Each of a drone's four feet needs an electrical contact that rests on a charge rail in its hub. Take heights from the rail's top.

The nylon foot has a recess 9.4 mm wide up to a seat at 3.1 mm, then a 4.4 mm hole up to 8.7 mm. A springy ring, 9 mm outside and 4.4 mm inside, is glued to the seat, and the contact is glued to the ring. The ring is 1.4 mm thick when the drone stands, and the contact's face must then be level with the rail. A lead 1.6 mm thick comes down the hole from above and must be joined to the contact. The current is 3 A, or 6 A if the partner foot on that rail fails to touch, at 16.8 V. Expect dew, dust and daily docking. We use 240 a year.

The contact has to carry 6 A through a light touch, in dew. I turn it from C360 brass, which cuts and solders well, and plate it with gold over nickel so that the face doesn't tarnish.

The heights set the head: 3.1 − 1.4 = 1.7 mm thick. At 9 mm across it slides in the 9.4 mm recess and covers the ring fully. The glue between them holds the stud, which weighs 1.5 g, when the drone takes off. A 0.4 mm bevel keeps its edge from catching on the rail.

The stem is 4 mm thick and 6 mm long. It ends at 7.7 mm, 1 mm short of the hole's end, so it never carries the foot. It also guides the stud as it moves on its ring.

A cup in the top of the stem, 2 mm wide and 3 mm deep, takes the lead for soldering and leaves a 1 mm wall.

The part in CadQuery (millimetres):

```python
"""Charge stud. z = 0 bears on its cushion; the lead is soldered into the cup"""

import cadquery as cq

STUD_D, STUD_T, STUD_STEM_D, STUD_STEM_L, STUD_CUP = 9, 1.7, 4, 6, (2, 3)

cup, floor = STUD_CUP[0] / 2, STUD_STEM_L - STUD_CUP[1]
stud = (
    cq.Workplane("XZ")
    .polyline([
        (0, -STUD_T),
        (STUD_D / 2 - 0.4, -STUD_T),
        (STUD_D / 2, 0.4 - STUD_T),
        (STUD_D / 2, 0),
        (STUD_STEM_D / 2, 0),
        (STUD_STEM_D / 2, STUD_STEM_L - 0.3),
        (STUD_STEM_D / 2 - 0.3, STUD_STEM_L),
        (cup, STUD_STEM_L),
        (cup, floor),
        (0, floor - 0.6 * cup),
    ])
    .close()
    .revolve(360, (0, 0), (0, 1))
)

result = stud
```
